This is the left wall of a tracked robot's welded hull, 40 a year, and it carries one track's drive and frame. Positions are back from the hull's front and up from the ground. The belly sheet that it closes drops down the front to 225 mm up, slopes to 153 mm back at 135 mm up, and runs level to the rear at 998 mm.

The drive housing's 64 mm spigot is centred at 116/254, with four M8 screws on a 100 mm circle, at 45 degrees. They run through the wall into the gearbox behind it, and a tie across the hull joins that to the other track's gearbox, so that the pull doesn't bend the wall. Two 25 mm bars pass through at 207/171 and 690/187, and on each a 32 mm spacer bears on the wall's outer face. A 2 mm bulkhead meets the inner face at 749 mm back. An M10 tow eye sits at 963/335 and an M12 release handle at 893/343. A lid lies 381 mm up, held by M6 screws 25 mm in from the wall's outer face, at 38, 267, 509, 859 and 963 mm back. The track pulls with 930 N, 97 mm outside the wall, in mud and rain.

All of one track's load enters the hull here, so I use 3 mm S355 rather than plain mild steel. It welds to the belly sheet, to the bulkhead and to the bars, round the bars on the inside only, so that the spacers seat.

The outline follows the belly's profile, so the wall covers the sheet's edge and leaves a corner for the weld. All holes are laser-cut in one blank, which fixes the drive's position to both bars better than drilling after welding would. The spigot and bar holes are 0.2 mm over size.

The top edge folds inward to a 40 mm flange. It stiffens the long edge and gives the lid a seat, with five 8.7 mm holes for pressed-in M6 nuts. These must be the hardened stainless kind, because S355 may be harder than the HRB 80 that plain steel ones can be pressed into. The bend has a 5 mm inside radius, because S355 of this thickness may crack in a tighter one. The flange stops 6 mm short of each end, to clear the front and rear sheets. The wall is powder coated after welding, with the spigot hole, the nuts and the seats of the drive housing and the gearbox masked: 0.1 mm of powder all round would take up the hole's 0.2 mm, and on the seats it would creep and slacken the four M8 screws.

The part in OpenSCAD (millimetres):

```openscad
// Left hull side. x runs to the robot's left from its middle, y back from 22 mm ahead of the hull's front, z up from the ground.

$fn = 96;

CARCASS = 8;
TREAD = 12;
SPROCKET_AT = [138, 254];
SPROCKET_R = 82;
CROSS_AT = [[229, 171], [712, 187]];
CROSS_D = 25;
HULL_HALF = 230;
HULL_T = 3;
HULL_SIDE_BEND = 5;
HULL_IN = HULL_HALF - HULL_T;
HULL_FRONT = 22;
HULL_REAR = 1020;
HULL_LOW = 135;
TRACK_GAP = 25;  // over the tread at the sprocket, for a finger or a stone (ISO 13854)
HULL_TOP = SPROCKET_AT[1] + SPROCKET_R + CARCASS + TREAD + TRACK_GAP;
HULL_KNEE = 225;
HULL_RAKE = 153;  // the chin lies behind the tracks, which meet a 150 mm kerb first
HULL_FLANGE = 40;
HULL_SCREW_X = 205;
TOW_EYE_AT = [985, 335];
RELEASE_AT = [915, 343];  // in the hull's sides, under the tail
HOUSING_PCD = 100;
HOUSING_SPIGOT = 64;
FRAME_Y = [249, 491, 841];
FRAME_FLANGE = 38;
LID_SCREW_Y = [60, for (y = FRAME_Y) y + FRAME_FLANGE + 2, 985];
CLEAR_M8 = 9;
CLINCH_M6 = 8.7;  // hole

top = HULL_TOP - HULL_T;
a = HULL_FRONT + 2 * HULL_T;
b = HULL_REAR - 2 * HULL_T;
bend_at = [HULL_IN - HULL_SIDE_BEND, top - HULL_SIDE_BEND];
eps = 1;

function arc(r, angles, about) = [for (t = angles) about + r * [cos(t), sin(t)]];

module hole(at, d) {
    translate(at) circle(d = d);
}

// (y, z), up to where the bend starts
module wall_profile() {
    difference() {
        polygon([
            [HULL_FRONT, bend_at[1]],
            [HULL_FRONT, HULL_KNEE],
            [HULL_FRONT + HULL_RAKE, HULL_LOW],
            [HULL_REAR, HULL_LOW],
            [HULL_REAR, bend_at[1]]
        ]);
        hole(SPROCKET_AT, HOUSING_SPIGOT + 0.2);
        translate(SPROCKET_AT)
            for (k = [0:3])
                rotate(45 + k * 90) hole([HOUSING_PCD / 2, 0], CLEAR_M8);
        for (p = CROSS_AT)
            hole(p, CROSS_D + 0.2);
        hole(TOW_EYE_AT, 10.5);
        hole(RELEASE_AT, 12.5);
    }
}

// (x, z) of the flange and its bend, with a short leg down into the wall
module flange_profile() {
    polygon(concat(
        [[HULL_HALF - HULL_FLANGE, HULL_TOP]],
        arc(HULL_SIDE_BEND + HULL_T, [90:-3.75:0], bend_at),
        [[HULL_HALF, bend_at[1] - eps], [HULL_IN, bend_at[1] - eps]],
        arc(HULL_SIDE_BEND, [0:3.75:90], bend_at),
        [[HULL_HALF - HULL_FLANGE, top]]
    ));
}

union() {
    translate([HULL_IN, 0, 0])
        rotate([90, 0, 90])
            linear_extrude(HULL_T) wall_profile();

    difference() {
        translate([0, b, 0])
            rotate([90, 0, 0])
                linear_extrude(b - a) flange_profile();
        for (y = LID_SCREW_Y)
            translate([HULL_SCREW_X, y, top - eps])
                cylinder(d = CLINCH_M6, h = HULL_T + 2 * eps);
    }
}
```
